- Job: the piston that throws a packed parachute out of a launcher tube on a drone.
- Datum: the face that the spring presses on, z = 0, up towards the mouth.
- Tube: aluminium, 56 mm bore; travel 153 mm.
- Spring below: 39 mm outside, 34.4 mm inside, 69 N when cocked. It stays cocked for months.
- A steel latch pin on the axis holds the plate down: 6.08 mm seat from z = -14 to 2.5, under a head 10 mm across and 1.5 high. Nothing may stand proud of z = 4 there.
- The canopy's foot, 51.8 mm across and 17 mm high, rests on z = 4.
- The plate is pushed down by hand to cock it, before the canopy goes in. It mustn't jam.
- 80 a year.

A thin disc would tip. At 4 mm thick its diagonal is 55.5 mm, less than the 56 mm bore, so the tube wouldn't keep it square at all. A 16 mm skirt makes the guide 20 mm long and limits the tilt to about 2 degrees. The skirt is 1.5 mm thick and takes the canopy's foot inside its 52.4 mm bore.

Acetal slides dry on aluminium, is light to throw and turns cleanly. The outside is 55.4 mm, with chamfered edges.

Below, a 33.5 mm spigot centres the spring, and a 14 mm boss gives the pin 16.5 mm of press fit, which keeps it square. The pin's head sits in a recess and carries the 69 N on about 50 mm², only 1.4 MPa, which suits a plastic loaded for months.

Six 7 mm windows save a little weight and let air through while the empty plate is pushed down.

CAD program (OpenSCAD, mm):

```openscad
// Push plate.

$fn = 96;
eps = 0.01;

LEAD = 0.3;  // lead-in chamfers
PUSH_D = 55.4;
PUSH_T = 4;
PUSH_SPIGOT_D = 33.5;
PUSH_SPIGOT = 3;
PUSH_BOSS_D = 14;
PUSH_BOSS = 14;
PUSH_SKIRT = 16;  // the skirt keeps the plate square in the tube
PUSH_BORE = 52.4;
PUSH_WINDOWS = 6;
PUSH_WINDOW_D = 7;
PUSH_WINDOW_R = 11.5;
PIN_D = 6;
PIN_HEAD_D = 10;
PIN_HEAD_H = 1.5;

// cylinder on z = 0 with both rims chamfered by c
module chamfered_cylinder(r, h, c) {
    rotate_extrude()
        polygon([[0, 0], [r - c, 0], [r, c], [r, h - c], [r - c, h], [0, h]]);
}

module plate() {
    difference() {
        union() {
            chamfered_cylinder(PUSH_D / 2, PUSH_T + PUSH_SKIRT, 2 * LEAD);
            translate([0, 0, -PUSH_SPIGOT])
                cylinder(d = PUSH_SPIGOT_D, h = PUSH_SPIGOT + eps);  // centres the spring
            translate([0, 0, -PUSH_BOSS])
                cylinder(d = PUSH_BOSS_D, h = PUSH_BOSS + eps);
        }

        // bore of the skirt
        translate([0, 0, PUSH_T])
            cylinder(d = PUSH_BORE, h = PUSH_SKIRT + eps);

        // pin hole, with a counterbore for the head
        translate([0, 0, -PUSH_BOSS - eps])
            cylinder(d = PIN_D, h = PUSH_BOSS + PUSH_T + 2 * eps);
        translate([0, 0, PUSH_T - PIN_HEAD_H])
            cylinder(r = PIN_HEAD_D / 2 + 0.25, h = PIN_HEAD_H + eps);

        // windows
        for (i = [0 : PUSH_WINDOWS - 1])
            rotate([0, 0, i * 360 / PUSH_WINDOWS])
                translate([PUSH_WINDOW_R, 0, -PUSH_SPIGOT - eps])
                    cylinder(d = PUSH_WINDOW_D, h = PUSH_SPIGOT + PUSH_T + 2 * eps);
    }
}

plate();
```
